- Side panel of a small tower on a table-top machine. It braces an upright wall against the base and holds a box with a stop button in place.
- Datum: x = 0 at the wall's outer face, z = 0 at the base's top.
- Base: 4 mm thick, ends at x = 84, edge notches at x = 15.9 to 35.1 and 53.9 to 75.1.
- Wall: x = 0 to 4; its fingers reach 4 mm sideways into this panel at z = 21 to 29, 49 to 65 and from 88 up.
- A lid lies at z = 92.
- Button box: stands on the table outside, held by two M4 screws at x = 17.5, z = 9 and 25. Their holes open to 5.8 mm for the first 2.4 mm. The table takes the button's push.
- Two M4 set screws inside the tower, at x = 17.5, z = 40 and 54, are fitted and tightened from outside.
- Dry, indoors. One a year.

The panel has to brace, locate and give access, all in one plane, so it is a flat laser-cut piece. Plywood 4 mm thick fills the depth of the wall's fingers and glues well to wall and base.

Two fingers enter the base's notches with 0.1 mm play at each end. Three notches take the wall's fingers. The panel is 90 mm high at the wall, 2 mm under the lid, and slopes down to 19 mm at the base's end, so it braces the wall over nearly its whole height.

Plywood this thin holds no thread. The box's screws therefore run into M4 tee nuts from inside, in 5.5 mm holes. The nuts' barrels stand 2 mm proud outside and enter the widened holes of the box, which locates it. The nuts' 15 mm flanges just fit side by side at the 16 mm pitch.

Two 7 mm holes let an M4 set screw pass on its key.

The part in CadQuery (millimetres):

```python
"""Stop cheek, drawn flat with y upward: the brief's x = 0 lies at x = 154, its z = 0 at y = 12. The face at z = 0 is the outer one."""

import cadquery as cq

PLY = 4
FOOT = 8
PLAY = 0.1  # each side of a finger or tab
BASE_L = 476
DECK = FOOT + PLY  # top of the base
RIM = 108  # top of the tower
WALL_X = 154  # outer face of the wall, the brief's x = 0
TOWER_X = WALL_X + 35  # outer face of the tower
CHEEK_FINGERS = [(170, 189), (208, 229)]  # along x, into the base
CORNER_FINGERS = [(33, 41), (61, 77), (100, RIM)]  # along y, end wall into cheek
CHEEK_LOW = 31
CHEEK_HIGH = 102
TEE_BARREL = 5.5
BOX_SCREWS = (21, 37)
MAST_X = (WALL_X + TOWER_X) / 2
POST_Z = 36
POST_SCREWS = (16, 30)
KEY_WAY = 7


def span(x0, x1, y0, y1):
    """A rectangle of ply between two x and two y."""
    return cq.Workplane("XY").box(x1 - x0, y1 - y0, PLY, centered=False).translate((x0, y0, 0))


def make_cheek():
    cheek = (
        cq.Workplane("XY")
        .polyline([
            (WALL_X, DECK),
            (BASE_L / 2, DECK),
            (BASE_L / 2, CHEEK_LOW),
            (WALL_X + PLY + 3, CHEEK_HIGH),
            (WALL_X, CHEEK_HIGH),
        ])
        .close()
        .extrude(PLY)
    )
    for a, b in CHEEK_FINGERS:
        cheek = cheek.union(span(a, b, FOOT, DECK))
    for a, b in CORNER_FINGERS:
        cheek = cheek.cut(span(WALL_X, WALL_X + PLY, a - PLAY, b + PLAY))
    return cheek


result = (
    make_cheek()
    .faces(">Z")
    .workplane(origin=(0, 0, PLY))
    .pushPoints([(MAST_X, z) for z in BOX_SCREWS])
    .hole(TEE_BARREL)  # for the box of the stop button
    .faces(">Z")
    .workplane(origin=(0, 0, PLY))
    .pushPoints([(MAST_X, POST_Z + z) for z in POST_SCREWS])
    .hole(KEY_WAY)  # the set screws inside the tower pass here on their key
)
```
